If a robot arm's base axis overruns, a dog on the turning part strikes a small steel stop, which swings up to 53° either way until it rests on a lug. The stop needs a pivot. Heights are from the base's top face: a Ø25 bore runs down 25 mm to a machined seat of Ø54, open from below. The stop lies on the top face, is 15 mm thick there and has a Ø22 bore. The dog sweeps past 18 mm up. At the drive's peak of 5,000 N·m it pushes with 23 kN at 220 mm radius, about 21 mm above the face; reckon as if the lug took none of it. The stop must turn freely after years of dust and paint, and must not lift out. Yearly need: 300.

Bending decides the material. 23 kN at 21 mm is 483 N·m, and on the Ø22 nose that gives about 460 MPa. Quenched and tempered 42CrMo4 withstands that; mild steel would bend.

The pivot is turned from bar in one piece. Its collar, Ø32 × 4 mm, bears under the seat and keeps the stop from lifting. The shank is Ø24.9 in the Ø25 bore, loose enough to turn when dirty, and 26 mm long in a 25 mm wall, so there is 1 mm of end play on the rough upper face.

The nose is ground 0.04 mm over the stop's Ø22 bore and pressed in from below. It is 15 mm long, flush with the stop, so the dog passes over it. Blackening protects the shank without adding thickness.

The part in CadQuery (millimetres):

```python
"""Stop pivot."""

import cadquery as cq

LEAD = 0.5  # lead-in chamfer
SHRINK = 0.04
STOP_T = 15
PIVOT_D = 25
PIVOT_NOSE = 22
PIVOT_L = 26

r, nose = (PIVOT_D - 0.1) / 2, (PIVOT_NOSE + SHRINK) / 2

result = (
    cq.Workplane("XY", origin=(0, 0, -PIVOT_L - 4))
    .circle(16)
    .extrude(4)
    .faces("|Z")
    .edges()
    .chamfer(LEAD)
    .faces(">Z")
    .workplane()
    .circle(r)
    .extrude(PIVOT_L)
    .faces(">Z")
    .edges()
    .chamfer(0.3)
    .faces(">Z")
    .workplane()
    .circle(nose)
    .extrude(STOP_T)
    .faces(">Z")
    .edges()
    .chamfer(LEAD)
)
```
